One ring in the robot's shoulder has two jobs: it clamps the output bearing and stops the arm's swing. We need 40 a year, and the same piece must serve left and right.

Take z = 0 at the arm's face, minus into the drive. The bearing's outer ring, 51 mm across, has its front at z = -3.5; the rings come up to 0.12 mm narrow, so a shim picked for each one sets that place. The case's nose, 64 mm across, ends at z = -5.5 and has six M2.5 threads on 57 mm, 60 degrees apart. A 44 mm flange turns inside and carries an O-ring of 1 mm section in a groove 42.5 mm at its floor; it wants 15% squeeze.

The arm has a lug 26 degrees wide, at radius 33 to 37, from z = 0 to -4.5. Measured from one screw, the lug's centre works from 50 to 300 degrees on one shoulder and from 60 to 310 on the other. The stop must lie outside both ranges. The drive pushes with up to 34 N m.

The stop is an ear on the ring, centred on a screw hole so that one piece suits both shoulders. It spans 32 degrees each way. With the lug's half width of 13, contact comes at 45 and 315 degrees: 5 degrees past one end of the range and 15 past the other.

The ear reaches radius 38 and overlaps the lug by 4 mm in depth and 4 mm radially. At 34 N m the push is 34 / 0.035 = 970 N, or 61 MPa on 16 mm². That suits 7075; a fast swing into the stop would add to it.

The ring itself is turned, with the ear's outline milled. An end mill can't cut sharp inside corners where the ear's flanks meet the ring, so both have a 1 mm radius; it ends at radius 32.9, just inside the lug's 33. Its 44.2 mm bore gives the O-ring its squeeze. A recess centres on the bearing, and a narrow lip presses only on the outer ring. At 4.95 mm thick it stays 0.05 mm off the case, so the screws clamp the bearing. Their heads are countersunk, and the face lies 0.5 mm behind the arm.

CAD program (CadQuery, mm):

```python
"""Shoulder retainer. z = 0 is the ring's own face, 0.5 mm behind the arm's; minus goes into the drive."""

import math
import cadquery as cq

CLEAR = 2.9  # M2.5
PLAY = 0.06
SUNK_UNDER = 0.1  # a countersunk head, under its face
# crossed rollers for a tilt of 60 N m
OUTSIDE = 51
UNDER = 3.5  # from the output's face; the rest is what clamps it
SHOULDER = 44
NOSE = 64
SCREW_R = 28.5
SCREWS = 6
DRAW = 0.05
RETAINER_T = 5 - DRAW
RETAINER_GAP = 0.5
EAR_R = 38
EAR_HALF = 32
EAR_ROOT = 1  # inside corners beside the ear, for the end mill; they end just inside the lug's radius of 33
SEAL_GAP = 0.1
CHAMFER = 0.3


def polar(radius, angle):
    return (radius * math.cos(math.radians(angle)), radius * math.sin(math.radians(angle)))


lip, seat, rim = RETAINER_GAP - UNDER, (OUTSIDE + PLAY) / 2, NOSE / 2 - 0.1
bore = SHOULDER / 2 + SEAL_GAP

# the ring, as (radius, z)
ring = (
    cq.Workplane("XZ")
    .polyline([
        (bore, 0),
        (bore, lip + 0.3 + CHAMFER),
        (bore + CHAMFER, lip + 0.3),
        (seat - 1.8, lip + 0.3),
        (seat - 1.8, lip),
        (seat, lip),
        (seat, -RETAINER_T + CHAMFER),
        (seat + CHAMFER, -RETAINER_T),
        (rim, -RETAINER_T),
        (rim, 0),
    ])
    .close()
    .revolve(360, (0, 0, 0), (0, 1, 0))
)

# the ear, a sector of a ring, EAR_HALF degrees to each side
ear = (
    cq.Workplane("XY")
    .moveTo(*polar(rim - 1, -EAR_HALF))
    .threePointArc((rim - 1, 0), polar(rim - 1, EAR_HALF))
    .lineTo(*polar(EAR_R, EAR_HALF))
    .threePointArc((EAR_R, 0), polar(EAR_R, -EAR_HALF))
    .close()
    .extrude(-RETAINER_T)
)

cap = (
    ring.union(ear)
    .edges("|Z")
    .filter(lambda e: abs(math.hypot(e.Center().x, e.Center().y) - rim) < 0.01)
    .fillet(EAR_ROOT)
)

# M2.5 screws to ISO 10642, whose heads lie just under the face
result = (
    cap.copyWorkplane(cq.Workplane("XY"))
    .polarArray(SCREW_R, 0, 360, SCREWS)
    .cskHole(CLEAR, 5.6 + 2 * SUNK_UNDER, 90)
)
```
